Forty of these a year go into robot joints. The shaft carries the motor's rotor and drives a gear, while wires pass through its middle. Depths in mm count back from the joint's output face.

- Gear input: bore 14, depth 26.5 to 34, pressed on.
- Lip seal for a 15 mm shaft: 35 to 38.
- Two ball bearings, 15 x 24 x 5: 39 to 44 and 66 to 71. Each takes the gear's thrust one way.
- Motor rotor: bore 17.06, 47 to 63, bonded.
- Brake hub: bore 14, 72.5 to 80.5, pressed on.
- Encoder ring: bore 13.06, 81.5 to 83.5, bonded.
- Inside, a 9 mm tube turns with the slow output; a plain bush, 11.08 outside and 6 long, steadies it at the rear end.
- 1,500 rpm; 1.3 N m when the brake grips.

The parts go on from both ends, so the diameters step down from the middle: 17 mm under the rotor, 15 at the bearings, 14 for gear and brake, 13 for the encoder ring. A 19 mm collar at 45 to 47 mm stops the rotor. The ends of the 17 mm length, at 44 and 66 mm, are the shoulders that take the thrust, one for each bearing.

The bore is 10 mm, which leaves 0.5 mm round the slow tube. At the tail it opens to 11 mm for 6 mm, to take the bush. The wall there is thin, 1 mm under the encoder ring, but that ring carries no torque. Under the brake hub, 14 over 11 mm, 1.3 N m gives about 4 MPa of shear.

I turn it from 42CrMo4 and grind the seats. The press seats are 14.04 mm for 14 mm bores, and the bearing journals 15.01 mm. The whole shaft is 57 mm long.

The model, in FreeCAD:

```python
"""Large rotor shaft."""

import math
import FreeCAD as App
import Part
from FreeCAD import Vector

PRESS = 0.02
DRIVE_FIT = 0.04
LEAD_IN = 0.4
SHAFT_BORE = 10
GEAR_SEAT, JOURNAL, ROTOR_SEAT, ENCODER_SEAT = 14, 15, 17, 13
STEADY_D, STEADY_LONG = 11, 6  # a plain bush, shut in the rotor shaft's tail, steadies the cable tube and keeps grease from brake and encoders
FRONT_WALL = 10
WINDING = 3
FLANGE_THICK = 4
FLANGE_SPIGOT = 2
BRAKE_THICK = 12
MOTOR_RING = (-2.5, -0.5)

gear_front, gear_rear, stack = 26.5, 34, 16
motor_front = gear_rear + FRONT_WALL
motor_rear = motor_front + WINDING + stack + WINDING
flange_back = motor_rear + FLANGE_SPIGOT + FLANGE_THICK
brake_back = flange_back + BRAKE_THICK


def chamfered(profile):
    """Corners (radius, z) or (radius, z, chamfer), with each chamfer written out."""
    points = []
    for before, corner, after in zip([profile[-1], *profile], profile, [*profile[1:], profile[0]]):
        for other in (before, after) if len(corner) == 3 else (None,):
            part = corner[2] / math.dist(corner[:2], other[:2]) if other else 0
            points.append(tuple(c + (o - c) * part for c, o in zip(corner[:2], other or corner)))
    return points


def turned(profile):
    """Revolves a half section with chamfers about z."""
    points = [Vector(r, 0, z) for r, z in chamfered(profile)]
    face = Part.Face(Part.makePolygon(points + points[:1]))
    return face.revolve(Vector(0, 0, 0), Vector(0, 0, 1), 360)


seat, journal, collar = (GEAR_SEAT + DRIVE_FIT) / 2, (JOURNAL + PRESS / 2) / 2, motor_front + WINDING
shoulder, end = (brake_back + z for z in MOTOR_RING)

shaft_profile = [
    (SHAFT_BORE / 2, -gear_front, 0.3), (seat, -gear_front, LEAD_IN), (seat, -gear_rear), (journal, -gear_rear, 0.2), (journal, -motor_front),
    (ROTOR_SEAT / 2, -motor_front), (ROTOR_SEAT / 2, 2 - collar), (ROTOR_SEAT / 2 + 1, 2 - collar), (ROTOR_SEAT / 2 + 1, -collar), (ROTOR_SEAT / 2, -collar),
    (ROTOR_SEAT / 2, -motor_rear, 0.3), (journal, -motor_rear), (journal, -flange_back - 0.5, 0.2), (seat, -flange_back - 0.5), (seat, -shoulder, 0.2),
    (ENCODER_SEAT / 2, -shoulder), (ENCODER_SEAT / 2, -end, 0.2), (STEADY_D / 2, -end, 0.2),
    (STEADY_D / 2, STEADY_LONG - end), (SHAFT_BORE / 2, STEADY_LONG - end)]

shaft = turned(shaft_profile)

result = shaft
Part.show(result)
```
